- Carries a syringe pump's barrel clamp, and passes a spring's pull to it. The user lifts the clamp and turns it aside.
- Heights count from the deck. The clamp, of glass-filled polyamide, has a 5 mm bore, 21.5 deep from its underside. The underside is at +50.5 mm on a 31 mm barrel and +18 at its lowest; it must stop at +65.5.
- Guide: a round hole from +2 to +18, narrowing upward from 8 to 7.7 mm.
- The spring, 8.2 mm inside and 10 outside, bears up against +2. On the 31 mm barrel its lower end must be held at -37. A tube round it, 10.9 mm inside and 13.1 outside, ends at -22.
- The case's floor is at -73.8.
- Clamp and stem go in from above, the spring from below.
- The clamp presses 24.5 mm beside the stem with 19.5 N; lifted, the spring pulls 26 N.
- Wiped with 70% ethanol. Yearly need: 3,000.

Because the clamp both lifts and turns, the stem is round. I turn it from 7.5 mm stainless bar, which passes the guide's narrow end and the spring, and blacken it.

The top is a knurled spigot, 5.05 mm across and 12 long, pressed into the clamp up to a shoulder. The clamp's offset gives 19.5 x 24.5 = 478 N mm. That is 39 MPa in the spigot, and 6 x 478 / (5 x 12²) = 4 MPa on the plastic bore. A spigot of half the length would raise the latter to 16.

The spring is fitted from below, so its lower seat has to be removable: a 6 mm retaining clip in a groove 0.75 mm wide. The groove lies 87.5 mm under the shoulder, which puts the clip at -37. Lifted 15 mm, the clip meets the end of the tube and stops the clamp.

Only 2.25 mm of stem follow the groove. With the clamp at its lowest the end is at -72.5, 1.3 mm above the floor.

CAD program (OpenSCAD, mm):

```openscad
// Clamp stem. z = 0 at the shoulder; the spigot is knurled, the groove takes a DIN 6799 6 clip.

$fn = 96;

KNURL = 0.05;
CLIP_GROOVE = 0.75;
STEM_D = 7.5;
TUBE_Z = -22;
CLAMP_Z = 50.5;
CLAMP_LIFT = 15;
SPIGOT = [5, 12];
CLIP_Z = TUBE_Z - CLAMP_LIFT;
STEM_L = CLAMP_Z - CLIP_Z + 3;

r = STEM_D / 2;
spigot = (SPIGOT[0] + KNURL) / 2;
groove = CLIP_Z - CLAMP_Z;

rotate_extrude()
    polygon([
        [0, -STEM_L],
        [r - 0.5, -STEM_L],
        [r, 0.5 - STEM_L],
        [r, groove - CLIP_GROOVE],
        [3, groove - CLIP_GROOVE],
        [3, groove],
        [r, groove],
        [r, 0],
        [spigot, 0],
        [spigot, SPIGOT[1] - 0.5],
        [spigot - 0.5, SPIGOT[1]],
        [0, SPIGOT[1]]
    ]);
```
